- Joins a spindle's steel connection ring to its air-operated release unit, and encloses encoder and wiring.
- Datum: the ring's rear face; distances run rearward, angles from the top, anticlockwise seen from the rear.
- Ring: 82 mm register bore, 2 mm deep; four M4 threads at 44.5 mm radius, from 45 degrees.
- Release unit: seats at 40 mm with a 73.95 mm spigot, 2 mm long. Three M5 screws at 44.5 mm radius (60, 180, 300 degrees) reach 15 mm in. It must come off alone.
- Its return air enters at 41 mm radius, 0 degrees, from a 4 mm hose on an M5 fitting.
- Two M23 receptacles near the top: 26 mm square flanges, M2.5 screws at 19.8 mm pitch, 16 mm necks.
- Key access at 9 mm, 80 degrees, closed by an M10 x 1 plug; a vent, M6 x 0.75.
- Contents need 72 mm diameter. They include 380 V motor leads; the ring is earthed. Outside: at most 115 mm.
- Release pulls with 5.1 kN. 300 a year.

The wall must hold long screws, air ports and connector threads, so it is thick: 100 mm outside and 74 mm inside. That bore also centres the release unit. In 6061 such a wall stays light. It is turned, milled and anodised. Anodising insulates, though: coated all over, the housing has no sure path to earth, and a damaged motor lead could make it live. So the flange face that meets the ring, 82 to 98 mm in diameter, is masked before anodising, and bare metal meets the earthed ring. The release unit is anodised too, closes round the same leads and has no other path to earth. So the housing's rear face, 74.8 to 99.6 mm in diameter, is masked as well. The release unit's designer is asked to mask the face that seats on it, over the same diameters; without that, the unit has no sure earth.

An 81.95 mm spigot, 1.8 mm long, enters the 2 mm register and stays 0.2 mm off its floor, so the flange faces meet. Four M4 screws carry 1.3 kN each. Their heads sink below the rear face, so the housing stays put when the release unit is removed. The M5 threads are 18 mm deep, because aluminium needs the length.

The receptacles sit at 26 degrees either side of the top, on flats 47.5 mm from the axis, wide enough for their sealed flanges. Between them an M5 port meets a 2.5 mm drilling from the rear face, with a small O-ring seat at its mouth.

CAD program (build123d, mm):

```python
"""Rear housing.

z runs rearward from the spigot's front end, 1.8 mm ahead of the ring's rear face, and x points to the top.
HOUSING_Z and the other stations along the axis count from the spindle's nose; the ring's rear face is at 259.

Anodised, but two faces are masked and stay bare, for the path to earth: the flange face on the ring
(z = 1.8, 82 to 98 across) and the rear face under the release unit (z = 41.8, 74.8 to 99.6 across).
"""

from collections import namedtuple
from build123d import *

EDGE = 0.4  # chamfer on turned edges
SLIP = 0.05  # play of spigots and guides
UP = (Align.CENTER, Align.CENTER, Align.MIN)
DOWN = (Align.CENTER, Align.CENTER, Align.MAX)
Turned = namedtuple("Turned", "outside inside grooves recesses", defaults=((), ()))
Thread = namedtuple("Thread", "d pitch")
Screw = namedtuple("Screw", "d length head key hole counterbore")


def steps(*rows, bore=False):
    """Contour from rows of (diameter, end[, front chamfer, rear chamfer]), with its proud corners chamfered."""
    way, start, points = -1 if bore else 1, 0, []
    beside = [-1000 * way, *(row[0] for row in rows), -1000 * way]
    for k, (d, end, *chamfers) in enumerate(rows):
        front, rear = (max(0, min(c, way * (d - other) / 2)) for c, other in zip(chamfers or (EDGE, EDGE), beside[k::2]))
        points += [(d - 2 * way * front, start), (d, start + front), (d, end - rear), (d - 2 * way * rear, end)]
        start = end
    return list(dict.fromkeys((round(d, 3), round(z, 3)) for d, z in points))


def bores(*rows):
    return steps(*rows, bore=True)


def around(count, start=0):
    return [start + k * 360 / count for k in range(count)]


HOUSING_Z = 259
BASE_Z = 299
FLOOR_Z = 257
HOUSING_D = 100
M5 = Thread(5, 0.8)
SIDE_THREAD = Thread(10, 1)
BREATHER_THREAD = Thread(6, 0.75)
FLANGE_SCREW = Screw(2.5, 8, 4.5, 2, 2.7, 0)
HOUSING_SCREW = Screw(4, 40, 7, 3, 4.5, 7.5)
TIE_SCREW, UNIT_SCREW = (Screw(5, length, 8.5, 4, 5.5, 9) for length in (100, 120))  # one shuts the release unit, the other mounts it
UNIT_TAPPED = 18
RETURN_Z, RETURN_SEAT_R, RETURN_SEAT_D, RETURN_DEPTH = 271, 49.5, 10, 5.5
SIDE_Z = 268
SIDE_ANGLE = 80
POWER, POWER_Z, SIGNAL, SIGNAL_Z, FLAT_R = 26, 282, -26, 277.5, 47.5
SOCKETS = (POWER_Z, POWER), (SIGNAL_Z, SIGNAL)
FLANGE = 26
FLANGE_PITCH = 19.8
FLANGE_TAPPED = 7.5
FLAT_END = FLANGE / 2 + 0.5
DUCT_D = 2.5
BOLT_R = 44.5
HOUSING_ANGLES = around(4, 45)
UNIT_ANGLES = around(3, 60)
WINDOW_D = 16
RETURN_R = 41
RETURN_DRILLED = 10.5
VENT_ANGLE = 195
BREATHER_SEAT_R = 46
BREATHER_SEAT_D = 15
HOUSING_FRONT_Z = FLOOR_Z + 0.2  # its spigot stands clear of the ring's floor
HOUSING_L = BASE_Z - HOUSING_FRONT_Z
REGISTER_D = 82
HOUSING_BORE = 74
DUCT_SEAL_D, DUCT_SEAL_DEPTH = 5, 0.8
HOUSING = Turned(steps((REGISTER_D - SLIP, HOUSING_Z - HOUSING_FRONT_Z), (HOUSING_D, HOUSING_L, 1, 0.2)), bores((HOUSING_BORE, HOUSING_L)))
HOUSING_SCREW_Z = 294
BREATHER_Z = 290


def polar(z, angle=0, r=0):
    return Rot(0, 0, angle) * Pos(r, 0, z)


def radial(z, angle, r):
    """A place on the round whose z points outward and whose x points to the rear."""
    return polar(z, angle, r) * Rot(0, 90, 180)


def circle_of(z, angles, r):
    return Locations(*[polar(z, angle, r) for angle in angles])


def section(piece):
    """Sketches the half section of a turned piece."""
    Polygon(*[(d / 2, z) for d, z in piece.outside + piece.inside[::-1]], align=None)
    for grooves, side in ((piece.grooves, Align.MIN), (piece.recesses, Align.MAX)):
        for d, z, width in grooves:
            with Locations((d / 2, z)):
                Rectangle(d / 2, width, align=(side, Align.CENTER), mode=Mode.SUBTRACT)


def turned(piece):
    with BuildPart() as part:
        with BuildSketch(Plane.XZ):
            section(piece)
        revolve(axis=Axis.Z)
    return part.part


def drill(d, depth, align=DOWN):
    Cylinder(d / 2, depth, align=align, mode=Mode.SUBTRACT)


wall = (HOUSING_D - HOUSING_BORE) / 2
with BuildPart() as housing:
    add(turned(HOUSING))
    with circle_of(HOUSING_SCREW_Z - HOUSING_FRONT_Z, HOUSING_ANGLES, BOLT_R):
        drill(HOUSING_SCREW.hole, HOUSING_L)
        drill(HOUSING_SCREW.counterbore, HOUSING_L, UP)
    with circle_of(HOUSING_L, UNIT_ANGLES, BOLT_R):
        drill(UNIT_SCREW.d, UNIT_TAPPED)
    with Locations(*[radial(z + FLAT_END - HOUSING_FRONT_Z, angle, FLAT_R) for z, angle in SOCKETS]):
        Box(HOUSING_L, 2 * FLANGE, wall, align=(Align.MAX, Align.CENTER, Align.MIN), mode=Mode.SUBTRACT)
    with Locations(*[radial(z - HOUSING_FRONT_Z, angle, FLAT_R) for z, angle in SOCKETS]):
        drill(WINDOW_D, wall)
        with GridLocations(FLANGE_PITCH, FLANGE_PITCH, 2, 2):
            drill(FLANGE_SCREW.d, FLANGE_TAPPED)
    with Locations(radial(RETURN_Z - HOUSING_FRONT_Z, 0, RETURN_SEAT_R)):  # M5 port for the return air
        drill(RETURN_SEAT_D, 2, UP)
        drill(M5.d, RETURN_DEPTH)
        drill(M5.d - M5.pitch, RETURN_DRILLED)
    with Locations(polar(HOUSING_L, 0, RETURN_R)):
        drill(DUCT_D, BASE_Z - RETURN_Z)
        drill(DUCT_SEAL_D, DUCT_SEAL_DEPTH)
    with Locations(radial(SIDE_Z - HOUSING_FRONT_Z, SIDE_ANGLE, HOUSING_D / 2)):  # way in to the encoder wheel's trim screws
        drill(SIDE_THREAD.d, wall + 1)
    with Locations(radial(BREATHER_Z - HOUSING_FRONT_Z, VENT_ANGLE, BREATHER_SEAT_R)):
        drill(BREATHER_SEAT_D, wall, UP)
        drill(BREATHER_THREAD.d, wall)

result = housing.part
```
